Close the outer end of a bearing bore in a robot's wrist, and give the fitter a way to put grease in. There is one on each side of the wrist, so 2,000 a year.

The bore is 32 mm H7, in an aluminium housing about 75 mm across. It is 8 mm deep, from the outside face down to the bearing and the end of a turning shaft, which must not be touched. Nothing may stand out past the face, since the wrist reaches into welding fixtures. The grease opening is shut by an M8 set screw, 6 mm long, which is taken out at each service.

Greasing can build up 1 MPa behind the piece. Spatter and dust outside, housing up to about 70 °C.

A plain disc, pressed in, needs no screws and no room outside. It is 6 mm thick and sits flush with the face. That matches the length of the set screw and leaves 2 mm to the bearing and shaft.

The disc is 32.08 mm across. With 0.08 mm of interference it takes about 5 kN to push it out, while 1 MPa over the bore gives only 0.8 kN. Aluminium grows more than steel, but 50 °C of warming takes away just 0.02 mm of the fit.

It is turned from C45. The M8 thread is opened at every service, and steel stands that better than aluminium would. Half-millimetre lead-ins on both edges start it straight in the bore. Zinc plating keeps rust off the exposed face.

The part in build123d (millimetres):

```python
"""Wrist cap. z runs outward from the middle of the wrist; the housing's outside face is at z = 52."""

from functools import cache
from build123d import *

STOCK = 3
LEAD_IN = 0.5
HEAVY = 0.08
WRIST_BOSS = 52
WRIST_CAP = 32
O = (0, 0)


def spun(profile):
    """A solid of revolution through (radius, z) or (radius, z, chamfer)."""
    points = []
    for before, corner, after in zip(profile[-1:] + profile, profile, profile[1:] + profile[:1]):
        here = Vector(corner[0], 0, corner[1])
        points += [here + (Vector(p[0], 0, p[1]) - here).normalized() * corner[2] for p in (before, after)] if len(corner) > 2 else [here]
    return Solid.revolve(Face(Wire.make_polygon(points)), 360, Axis.Z)


def turned(profile, at=(O,), on=Plane.XY, mode=Mode.ADD):
    solid = spun(profile)
    add([on * Pos(*p) * solid for p in at], mode=mode)


def stepped(start, *steps, bore=0, lead=LEAD_IN):
    """A shaft or ring from a level through steps (diameter, up to level), with lead-ins at both ends."""
    levels = [start] + [z for _, z in steps]
    skin = [p for (d, z), low in zip(steps, levels) for p in ((d / 2, low), (d / 2, z))]
    core = [(bore / 2, z, lead) if bore else (0, z) for z in (levels[-1], start)]
    turned([(*skin[0], lead), *skin[1:-1], (*skin[-1], lead), *core])


def bored(at, mouth, *steps, on=Plane.XY, lead=0):
    """Holes from a face through steps (diameter, down to level); what stands just proud of the face goes too."""
    way = 1 if steps[0][1] > mouth else -1
    r = steps[0][0] / 2
    rim = [(r + lead, mouth - way * STOCK), (r + lead, mouth), (r, mouth + way * lead)] if lead else [(r, mouth - way * STOCK)]
    wall = [p for (d, z), (after, _) in zip(steps, [*steps[1:], (0, 0)]) for p in ((d / 2, z), (after / 2, z))]
    turned([(0, mouth - way * STOCK), *rim, *wall], at, on, Mode.SUBTRACT)


@cache
def make_wrist_cap():
    with BuildPart() as part:
        stepped(WRIST_BOSS - 6, (WRIST_CAP + HEAVY, WRIST_BOSS))
        bored([O], WRIST_BOSS, (8, WRIST_BOSS - 6))  # grease port
    return part.part


result = make_wrist_cap()
```
